- Pivot pin of a scissor-handled eyelash curler, put in from one side at the bench.
- It passes through four steel flats, each 1.2 mm thick and 4.4 mm wide. With the nickel between them the stack is 4.86 mm.
- All holes are 2.0 mm before 10 microns of nickel.
- The outer two flats belong to the frame. The inner two belong to the lever and turn 43° between them.
- It must draw the stack together until the lever moves with a light drag, without jamming the inner flats.
- Load: about 50 N across the pin at a full squeeze.
- Both ends are in reach of skin, in damp air.
- 500,000 a year, with no turning.

Strength is no issue: 50 N over two shear planes of a 1.9 mm shank is 50 / (2 × 2.84) = 9 MPa. The fit matters more. With nickel on pin and holes, 1.9 mm in 2.0 mm leaves 0.06 mm of play.

A solid rivet hammered over would swell along its length and could seize in the lever. I make it semi-tubular: the 1.2 mm bore reaches only 0.3 mm into the stack, inside the outermost flat, so the shank stays solid where the lever turns. The tail rolls out to 2.8 mm across and 0.4 mm high, and how far it is rolled sets the drag.

The head is a low 3 mm dome, 0.9 mm high, and tumbling takes the sharpness off its rim. Soft C10C steel suits both cold heading and rolling. The rivet is nickel plated before it is fitted.

The model, in CadQuery:

```python
"""Rivet. Its roll draws the four layers together, to a light drag. With a tail length: before it is rolled."""

import math

import cadquery as cq

FLAT_T = 1.2
COAT = 0.01  # nickel; it fills the room between the pivot's four layers
HEAD_D, HEAD_H, HEAD_RIM = 3, 0.9, 0.3
RIVET_D = 1.9
BORE_D, BORE_SUNK, ROLL_D, ROLL_H, ROLL_R = 1.2, 0.3, 2.8, 0.4, 0.3  # the hollow tail and its roll
LEAF_Y = COAT  # inner face of the lever's flats
CHEEK_Y = LEAF_Y + FLAT_T + 2 * COAT  # inner face of the frame's cheeks
GRIP_Y = CHEEK_Y + FLAT_T  # the rivet's head and roll bear here
tail_length = 0

floor, end = BORE_SUNK - GRIP_Y, -GRIP_Y - tail_length
top = GRIP_Y + HEAD_H
dome_h = HEAD_H - HEAD_RIM
dome_r = ((HEAD_D / 2) ** 2 + dome_h**2) / (2 * dome_h)
dome_mid = (HEAD_D / 4, top - dome_r + math.sqrt(dome_r**2 - (HEAD_D / 4) ** 2))

rivet = (
    cq.Workplane("XZ")
    .polyline([(0, floor), (BORE_D / 2, floor), (BORE_D / 2, end), (RIVET_D / 2, end),
               (RIVET_D / 2, GRIP_Y), (HEAD_D / 2, GRIP_Y), (HEAD_D / 2, GRIP_Y + HEAD_RIM)])
    .threePointArc(dome_mid, (0, top))
    .close()
    .revolve(360, (0, 0), (0, 1))
)
if not tail_length:
    roll = (
        cq.Workplane("XY", origin=(0, 0, end - ROLL_H))
        .circle(ROLL_D / 2)
        .circle(BORE_D / 2)
        .extrude(ROLL_H)
        .faces("<Z")
        .edges()
        .fillet(ROLL_R)
    )
    rivet = rivet.union(roll)

result = rivet
```
